An exoskeleton drives the lower leg through a padded shell on the shin. When the knee straightens under power, something must draw the calf along with the shell.

- Round the shell's outside and the calf, the path measures about 430 mm.
- The shell is 102 mm high. A nut with a 9 mm barrel passes through its middle in front and clamps what lies on it.
- A flap of hook tape, 54 mm high, closes the loop behind the calf.
- Peak pull: 1,096 N, shared by the two sides.
- It is worn over trousers for hours and put on by a therapist.
- 200 a year.

The pull is pure tension and the path follows a leg, so this is a fabric strap, cut flat and laid round the shell. Its outside is loop-faced for the flap's hook tape.

It is 64 mm high and 2 mm thick. Each side carries 548 N over 128 mm², or 4.3 MPa; beside the nut's hole it is 5.0 MPa. The height also spreads the pressure on the calf, and gives the 54 mm flap a 5 mm margin above and below.

The blank is about 436 mm long, so its ends almost meet behind the calf and the flap bridges them. One 9.2 mm hole in the middle fits the nut's barrel, which keeps the strap from creeping round the shell.

The part in CadQuery (millimetres):

```python
"""Shin strap."""

import math
import cadquery as cq

SHELL_T = 4

SLEEVE_HOLE = 9.2
SHIN_RUN = [12, (30, 45), 20, (30, 45)]
SHIN_FLANK = 28
CALF_R = 42

run = [*SHIN_RUN, SHIN_FLANK, (CALF_R, 90), 13.5]
t = 2
high = 64
out = 5 + SHELL_T


def course(sketch, run, out, side=1):
    """The lines and arcs of a run, seen from above, turning left (side 1) or right (side -1)."""
    way = 0
    for step in run:
        if isinstance(step, tuple):
            radius, turn = step[0] + out, step[1]
            chord = 2 * radius * math.sin(math.radians(turn / 2))
            angle = math.radians(way + side * turn / 2)
            sketch = sketch.tangentArcPoint((chord * math.cos(angle), chord * math.sin(angle)))
            way += side * turn
        else:
            sketch = sketch.polarLine(step, way)
    return sketch


# along the outside, across the end and back along the inside
outline = cq.Workplane("XY").workplane(offset=-high / 2).moveTo(0, -out - t)
outline = course(outline, run, out + t).vLine(-t)
outline = course(outline, run[::-1], out, side=-1).close()

strap = outline.extrude(high).mirror("YZ", union=True)

sleeve_hole = cq.Workplane("XZ", origin=(0, -out, 0)).circle(SLEEVE_HOLE / 2).extrude(t)

result = strap.cut(sleeve_hole)
```
